A short belt conveyor needs two side walls, and one kind should fit both sides. That makes 20 a year.

Lengths are from the conveyor's middle, heights from the top of its base plate.
- The base plate is 10 mm thick. The walls stand on it with 96 mm between them.
- Roller posts stand in line with the walls at both ends, their near faces at 362.5 mm. The posts at one end move inward by up to 4 mm to slacken the belt.
- A support plate for the belt, 10 mm thick and 96 mm wide, fits between the walls. Its top is at 183 mm.
- The belt lies on that plate and is 2 mm thick. Parts leave sideways over the wall during clearing, so the wall must stay below the belt's top.
- At one end, a 10 mm plate is screwed to each wall's outside, with screws 228.5 and 328.5 mm from the middle and 90.5 mm up. One of these plates carries a camera post.

The moving posts set the length. With 362.5 mm to their faces and 4 mm of inward travel, a wall that ends at 357.5 mm keeps 1 mm clear. That makes it 715 mm long.

The height is 181 mm. The belt's top is at 185 mm, so parts slide off over the edge, and the wall still covers most of the support plate's side. Two M4 screws go through each wall into that plate, 180 mm either side of the middle. They lie only 4 mm below the top edge, which is tight but carries little.

I mill the wall from 12 mm 6061 and anodise it. That thickness takes M5 threads in the lower edge, 297.5 mm either side of the middle, for screws up through the base.

The outer plate needs two M5 threads near one end. I put a pair at both ends, so one wall, turned round, fits either side.

Without holes the wall would be a plain blank that can't be screwed to anything, so the model below cuts all eight:
- two M5 threads in the lower edge, 9.1 mm deep, in the middle of the thickness and 297.5 mm either side of the wall's middle
- four M5 threads right through, 228.5 and 328.5 mm either side and 90.5 mm up
- two 4.5 mm holes right through for the M4 screws, 180 mm either side and 177 mm up

The model, in build123d:

```python
"""Conveyor side. x runs along the conveyor and z up; the origin is the wall's middle, 90.5 mm above the base plate's top."""

from collections import defaultdict, namedtuple
from build123d import *

Size = namedtuple("Size", "x y z")  # a piece's envelope, centred on its origin
DrilledHole = namedtuple("DrilledHole", "d at way depth through sink sink_depth pilot pilot_depth", defaults=[True, 0, 0, 0, 0])
CUT = Mode.SUBTRACT
CONVEYOR_SIDE = Size(715, 12, 181)
BASE_SCREWS, OUTER_PLATE_SCREWS, BED_SCREWS = 297.5, (228.5, 328.5), 180  # each way from the wall's middle
BED_SCREW_HEIGHT = 177  # above the base plate's top


def revolved(points):
    """The solid that (radius, z) points sweep about z."""
    return Solid.revolve(Face(Wire.make_polygon([(r, 0, z) for r, z in points])), 360, Axis.Z)


def screw_holes(piece):
    """Cuts the holes that HOLES lists for this piece."""
    tools = []
    for hole in HOLES[piece].values():
        r, deep = hole.d / 2, hole.depth
        if hole.sink:
            outline = [(hole.sink / 2, 0), (hole.sink / 2, hole.sink_depth), (r, hole.sink_depth), (r, deep), (0, deep)]
        elif hole.through:
            outline = [(r, 0), (r, deep), (0, deep)]
        else:
            core, drilled = hole.pilot / 2, hole.pilot_depth
            outline = [(r, 0), (r, deep), (core, deep), (core, drilled), (0, drilled + 0.6 * core)]
        tools.append(Plane(hole.at, z_dir=hole.way) * revolved([(0, 0), *outline]))
    if tools:
        add(tools, mode=CUT)


HOLES = defaultdict(dict)
bottom, outside = -CONVEYOR_SIDE.z / 2, CONVEYOR_SIDE.y / 2
holes = []
for end in (-1, 1):  # the M5 threads are drawn as plain 5 mm holes
    holes.append(DrilledHole(5, (end * BASE_SCREWS, 0, bottom), (0, 0, 1), 9.1, False, pilot=4.2, pilot_depth=10.7))
    holes += [DrilledHole(5, (end * x, outside, 0), (0, -1, 0), CONVEYOR_SIDE.y) for x in OUTER_PLATE_SCREWS]
    holes.append(DrilledHole(4.5, (end * BED_SCREWS, outside, bottom + BED_SCREW_HEIGHT), (0, -1, 0), CONVEYOR_SIDE.y))
HOLES["Conveyor side"] = dict(enumerate(holes))

with BuildPart() as piece:
    Box(*CONVEYOR_SIDE)
    screw_holes("Conveyor side")

result = piece.part
```
